The bell ties the magnet ring of a drone's outer-rotor motor to its shaft and propeller. Heights count from the ring's top face. The ring is 101 mm outside and 97 mm inside, free of magnets for 4.5 mm down. Inside it, the stator's iron is 90 mm across and ends at -4.5 mm; its windings, 86 mm across, end at -1 mm. The shaft is 19.04 mm thick, and its 36 mm flange rests on the bell at +13.5 mm. Four M4 screws on a 27 mm circle come down from the propeller. Blade bolts at 38 mm radius reach down to +6 mm. The torque peaks at 7 N m, the speed at 3,600 rpm. Air and rain must pass through. 1,200 a year.

Shaft bore and ring seat must run true to each other, so the bell is turned, from 6061 for low mass, and then milled.

A spigot 4 mm long centres it in the ring, 0.06 mm under the bore for adhesive. Its 92 mm inside clears the stator. The plate spans from +1 to +5 mm: 2 mm above the windings, and 1 mm below the blade bolts.

Six windows let air in and water out, and leave spokes 7 mm wide and 4 mm thick. If each spoke took its share of the torque wholly in bending, 1,170 N mm / 33 mm³ gives 36 MPa, far below yield.

A 38 mm boss rises to +13.5 mm under the shaft's flange. It gives the press fit 12.5 mm of length, and has the four M4 threads. The propeller's screws thus clamp the flange against the boss, and torque goes straight from bell to propeller.

The part in build123d (millimetres):

```python
"""Motor bell. z counts from the motor's foot; the top face of the magnet ring is at z = 50."""

import math
from build123d import *

LEAD_IN = 0.4
BLEND = 4.5
MOTOR_D = 101
CAN_Z = 24
CAN_H = 26
CAN_BORE = 97
BELL_Z = CAN_Z + CAN_H
BELL_SPIGOT, BELL_BORE, BELL_ROOF, BELL_RIM, BELL_TOP, BELL_CROWN = 4, 92, 51, 52, 55, 92  # the blade bolts clear its spokes by 1
BELL_BOSS, BELL_BOSS_Z = 38, 63.5
SPOKES = 6
SPOKE_W = 7
BELL_WINDOW = (22, 43)
SHAFT_SEAT = 19
GLUE = 0.06
PROP_PCD = 27


def sin(degrees):
    return math.sin(math.radians(degrees))


def cos(degrees):
    return math.cos(math.radians(degrees))


def polar(r, angle, across=0):
    return (r * cos(angle) - across * sin(angle), r * sin(angle) + across * cos(angle))


Z = Vector(0, 0, 1)
UP = (Align.CENTER, Align.CENTER, Align.MIN)
PROP_SCREWS = [polar(PROP_PCD / 2, a) for a in range(45, 360, 90)]


def rod(at, along, d, length, mode=Mode.ADD):
    with Locations(Plane(at, z_dir=along)):
        Cylinder(d / 2, length, align=UP, mode=mode)


def bore(at, along, d, depth):
    rod(at, along, d, depth, Mode.SUBTRACT)


def lead_in(at, along, d):
    with Locations(Plane(at, z_dir=along)):
        Cone(d / 2 + LEAD_IN, d / 2, LEAD_IN, align=UP, mode=Mode.SUBTRACT)


def face_of(points):
    """A polygon that faces up whichever way its corners are listed."""
    area = sum(a[0] * b[1] - a[1] * b[0] for a, b in zip(points, [*points[1:], points[0]]))
    Polygon(*(points if area > 0 else points[::-1]), align=None)


def turned(points):
    """The solid of revolution of (radius, z) corners."""
    with BuildPart(mode=Mode.PRIVATE) as body:
        with BuildSketch(Plane.XZ):
            face_of(points)
        revolve(axis=Axis.Z)
    return body.part


def windows(inner, outer):
    with BuildSketch(mode=Mode.PRIVATE) as sectors:
        Circle(outer)
        Circle(inner, mode=Mode.SUBTRACT)
        with PolarLocations(outer / 2, SPOKES, start_angle=180 / SPOKES):
            Rectangle(outer + 2, SPOKE_W, mode=Mode.SUBTRACT)
        fillet(sectors.vertices(), BLEND)
    return sectors.sketch


BELL_TOP_SIDE = [(BELL_BOSS / 2 - LEAD_IN, BELL_BOSS_Z), (BELL_BOSS / 2, BELL_BOSS_Z - LEAD_IN), (BELL_BOSS / 2, BELL_TOP), (BELL_CROWN / 2, BELL_TOP),
                 (MOTOR_D / 2, BELL_RIM), (MOTOR_D / 2, BELL_Z)]
BELL_CAN_SIDE = [((CAN_BORE - GLUE) / 2 - LEAD_IN, BELL_Z - BELL_SPIGOT), ((CAN_BORE - GLUE) / 2, BELL_Z - BELL_SPIGOT + LEAD_IN), ((CAN_BORE - GLUE) / 2, BELL_Z), (MOTOR_D / 2, BELL_Z)]
BELL_INSIDE = [(BELL_BORE / 2, BELL_Z - BELL_SPIGOT), (BELL_BORE / 2, BELL_ROOF), (SHAFT_SEAT / 2, BELL_ROOF), (SHAFT_SEAT / 2, BELL_BOSS_Z)]

with BuildPart() as bell:
    add(turned(BELL_TOP_SIDE + BELL_CAN_SIDE[-2::-1] + BELL_INSIDE))
    lead_in((0, 0, BELL_BOSS_Z), -Z, SHAFT_SEAT)
    extrude(windows(*BELL_WINDOW), amount=BELL_BOSS_Z, mode=Mode.SUBTRACT)
    for x, y in PROP_SCREWS:
        bore((x, y, BELL_ROOF), Z, 4, BELL_BOSS_Z - BELL_ROOF)

result = bell.part
```
